The pushrod of a model helicopter's tail snaps on a ball at the end of a servo arm, and this part is that ball. The plastic rod end fits a 4.75 mm sphere and must swivel freely with its centre 3.2 mm above the arm. The arm is 2.3 mm thick with a 2.1 mm hole, and an M2 nut, 1.6 mm thick, goes underneath. The rod pulls and pushes sideways with up to 39 N, reversing many times a second. The ball has to be held from above while the nut is tightened, without marking the sphere. It is used outdoors; 20,000 a year.

Outdoor use and a sliding plastic socket call for a smooth surface that does not rust, so the part is turned in one piece from stainless steel 303.

A 3.6 mm collar sits on the arm. Above it a 0.5 mm cove narrows to a 2.8 mm neck, which gives the rod end room to swivel. The profile follows the 4.75 mm sphere right down to the cove, 1.76 mm below the centre. A straight flank from the collar to the middle of the ball would leave a sharp ring round the foot of the sphere, up to 0.05 mm proud, which could catch and scrape the plastic socket as the rod end tilts. Bending at the neck is 39 x 2.16 = 84 N mm, about 39 MPa. At the collar the 2 mm stud would see 39 x 3.2 / 0.785 = 159 MPa even if the clamped collar took no share.

The stud is 4.4 mm long: 2.3 for the arm, 1.6 for the nut and 0.5 over. Its first 1.5 mm is plain, so the thread begins inside the arm.

A flat on top holds a 1.5 mm hexagon socket, 1.6 mm deep, for a key. It is broached over a drilled pilot that goes 0.3 mm deeper.

The model, in FreeCAD:

```python
"""Linkage ball. Its collar bears on the horn at z = 0."""

from math import cos, pi, radians, sin, sqrt
import FreeCAD as App
import Part
from FreeCAD import Vector

BALL_D, BALL_Z, BALL_TOP, BALL_NECK_D, BALL_COVE_R, BALL_COLLAR_D = 4.75, 3.2, 5.25, 2.8, 0.5, 3.6  # 4.75 helicopter linkage ball, M2
BALL_COVE_Z = BALL_Z - sqrt((BALL_D / 2 + BALL_COVE_R) ** 2 - (BALL_NECK_D / 2 + BALL_COVE_R) ** 2)
STUD_D = 2
STUD_L = 4.4
HEX_AF = 1.5
HEX_DEPTH = 1.6
HEX_DRILLED = 1.9


def turned(*corners):
    """The half section (radius, z) of a round piece, ready to revolve."""
    points = [Vector(r, 0, z) for r, z in corners]
    return Part.Face(Part.makePolygon(points + points[:1]))


ball_r = BALL_D / 2
cove_r = BALL_COVE_R + 0.001
cove_x = BALL_NECK_D / 2 + BALL_COVE_R
collar_top = BALL_COVE_Z - sqrt(cove_r ** 2 - (cove_x - BALL_COLLAR_D / 2) ** 2)
top_r = sqrt(ball_r ** 2 - (BALL_TOP - BALL_Z) ** 2)

# the outer point where the cove cuts the sphere
ball_centre = Vector(0, 0, BALL_Z)
to_cove = Vector(cove_x, 0, BALL_COVE_Z) - ball_centre
distance = to_cove.Length
along = (distance ** 2 + ball_r ** 2 - cove_r ** 2) / (2 * distance)
across = sqrt(ball_r ** 2 - along ** 2)
ux, uz = to_cove.x / distance, to_cove.z / distance
cove_end = ball_centre + Vector(along * ux - across * uz, 0, along * uz + across * ux)

outline = Part.makePolygon([
    Vector(top_r, 0, BALL_TOP),
    Vector(0, 0, BALL_TOP),
    Vector(0, 0, -STUD_L),
    Vector(STUD_D / 2 - 0.2, 0, -STUD_L),
    Vector(STUD_D / 2, 0, 0.2 - STUD_L),
    Vector(STUD_D / 2, 0, 0),
    Vector(BALL_COLLAR_D / 2, 0, 0),
    Vector(BALL_COLLAR_D / 2, 0, collar_top),
])
cove = Part.Arc(Vector(BALL_COLLAR_D / 2, 0, collar_top), Vector(cove_x - cove_r, 0, BALL_COVE_Z), cove_end).toShape()
sphere = Part.Arc(cove_end, Vector(ball_r, 0, BALL_Z), Vector(top_r, 0, BALL_TOP)).toShape()
section = Part.Face(Part.Wire(outline.Edges + [cove, sphere]))
ball = section.revolve(Vector(0, 0, 0), Vector(0, 0, 1), 360)

hex_r = HEX_AF / 2 / cos(pi / 6)
corners = [Vector(hex_r * cos(radians(60 * i)), hex_r * sin(radians(60 * i)), BALL_TOP) for i in range(6)]
socket = Part.Face(Part.makePolygon(corners + corners[:1])).extrude(Vector(0, 0, -HEX_DEPTH))
ball = ball.cut(socket)

pilot, bottom = HEX_AF / 2 - 0.005, BALL_TOP - HEX_DRILLED
drilled = turned((0, BALL_TOP), (pilot, BALL_TOP), (pilot, bottom), (0, bottom - 0.6 * pilot))
ball = ball.cut(drilled.revolve(Vector(0, 0, 0), Vector(0, 0, 1), 360))

result = ball
Part.show(result)
```
